In the robot's right wheel module, the drive motor's steel can is also the pivot of the wheel's arm. It turns by 28 degrees in a saddle that is open below. We need the piece that closes this saddle, 500,000 a year.

x is forward and y left from the robot's centre, z up from the floor. The can is 27.7 mm across and lies along y, with its axis at x 61.7, z 30. The saddle is a housing wall 2.2 mm thick, from y -108 to -110.2. Its lower edge is at z 16.5. At the same height the housing offers two bosses with 1.75 mm pilot holes, at (44.7, -117.5) and (78.15, -103). The robot's bottom plate begins at z 11.8.

Normally the can presses upward. When the robot is lifted or set down hard, the arm hangs on this piece: allow 20 N. Dust gets in, and there is no grease.

A steel can that turns dry and slowly suits acetal, and a flat piece like this moulds without side cores.

It is a bar 2.6 mm thick, laid slantwise from boss to boss, with a wider pad under the can. Two thread-forming screws of 2.2 mm hold it from below, and their heads still clear the bottom plate.

A trough of 28 mm diameter leaves the can 0.15 mm all round. In the plane of the wall a low ridge rises to z 19 on both sides of the can. It stands in the saddle's mouth and reaches about 38 degrees round the can to each side, so it also catches a pull that slants. Lightly loaded, the can rests on a narrow strip at the bottom. Under 20 N the bar sags by some tenths of a millimetre, which closes the 0.03 mm of play at the ridge's ends, and these then carry the can too. Even if they took it all, with 13 N each on a spot of 2.2 by 1 mm, that is about 6 MPa, which acetal bears easily.

The weakest section is under the can, 9 mm wide and 2.1 mm thick. With 20 N in the middle of a 36.5 mm span it sees 28 MPa, about half of what acetal stands.

The part in build123d (millimetres):

```python
"""Right saddle cap."""

import math
from functools import cache
from build123d import *

WALL = 2.5  # inner walls and housings
DRAFT = 1.0
SMALL_CLEAR = 2.7
FLOOR_Z = 19
EAR_Z = FLOOR_Z - WALL
CAN_D = 27.7
ARM_PIVOT = (61.7, 30)
HOUSING = (-40, 80, 108, 143.7)  # rear, front, inner, outer
SADDLE_SCREWS, SADDLE_CAP_Z = [(44.7, 117.5), (78.15, 103)], 13.9


def polar(r, angle, about=(0, 0)):
    return about[0] + r * math.cos(math.radians(angle)), about[1] + r * math.sin(math.radians(angle))


def slope(height, draft=DRAFT):
    return height * math.tan(math.radians(draft))


def bearing(a, b):
    return math.degrees(math.atan2(b[1] - a[1], b[0] - a[0]))


def rect(x0, x1, y0, y1, r=0, rear=0):
    """r rounds the corners; rear, if given, those at the lower x."""
    with BuildSketch() as outline:
        with Locations(((x0 + x1) / 2, (y0 + y1) / 2)):
            Rectangle(abs(x1 - x0), abs(y1 - y0))
        if rear or r:
            fillet(outline.vertices().group_by(Axis.X)[0], rear or r)
        if r:
            fillet(outline.vertices().group_by(Axis.X)[-1], r)
    return outline.sketch


def disc(d, *places):
    with BuildSketch() as outline:
        with Locations(*(places or [(0, 0)])):
            Circle(d / 2)
    return outline.sketch


def belt(*circles):
    """The outline of a belt round circles (x, y, r), which are listed counter-clockwise."""
    pairs = list(zip(circles, circles[1:] + circles[:1]))
    ways = [bearing(a, b) - math.degrees(math.acos((a[2] - b[2]) / math.dist(a[:2], b[:2]))) for a, b in pairs]
    with BuildSketch() as outline:
        with BuildLine():
            for (a, b), way, onward in zip(pairs, ways, ways[1:] + ways[:1]):
                Line(polar(a[2], way, a), polar(b[2], way, b))
                CenterArc(b[:2], b[2], way, (onward - way) % 360)
        make_face()
    return outline.sketch


def prism(outline, z0, z1, draft=DRAFT):
    """Solids that have the outline at z0, and narrow by the draft toward z1."""
    solids = []
    for face in [f for o in (outline if isinstance(outline, list) else [outline]) for f in o.faces()]:
        solid = Solid.extrude(face.moved(Pos(0, 0, z0)), (0, 0, z1 - z0))
        sides = [f for f in solid.faces() if abs(f.normal_at().Z) < 0.5]
        solids.append(solid.draft(sides, Plane((0, 0, z0), z_dir=(0, 0, z1 - z0)), draft) if draft else solid)
    return solids


def rod(a, b, d, d_end=None):
    way = Vector(b) - Vector(a)
    place = Plane(a, z_dir=way)
    return Solid.make_cone(d / 2, d_end / 2, way.length, place) if d_end else Solid.make_cylinder(d / 2, way.length, place)


def across(outline, y0, y1):
    """An outline in (x, z), extruded along y."""
    return Solid.extrude(Plane.XZ.offset(-y0) * outline.face(), (0, y1 - y0, 0))


def pad(outline, z0, z1, draft=DRAFT):
    add(prism(outline, z0, z1, draft))


def cut(*solids):
    add(list(solids), mode=Mode.SUBTRACT)


def holes(places, d, z0, z1, draft=0):
    """d is the diameter at z1; with draft the hole widens toward its mouth at z0."""
    cut(*[rod((*p, z0), (*p, z1), d + 2 * slope(abs(z1 - z0), draft), d if draft else None) for p in places])


@cache
def make_left_saddle_cap():
    """It closes the inner saddle under the motor's can."""
    x, inner = ARM_PIVOT[0], HOUSING[2]
    with BuildPart() as cap:
        pad(belt(*[(*p, 3.2) for p in SADDLE_SCREWS]) + rect(x - 10, x + 10, inner - 2.5, inner + 6.5, 2), EAR_Z, SADDLE_CAP_Z)
        pad(rect(x - 9, x + 9, inner, inner + 2.2), EAR_Z, EAR_Z + 2.5)
        cut(across(disc(CAN_D + 0.3, ARM_PIVOT), inner - 10, inner + 15))
        holes(SADDLE_SCREWS, SMALL_CLEAR, SADDLE_CAP_Z, EAR_Z)
    return cap.part


part = make_left_saddle_cap()

with BuildPart() as mirrored:
    add(mirror(part, Plane.XZ, mode=Mode.PRIVATE))

result = mirrored.part
```
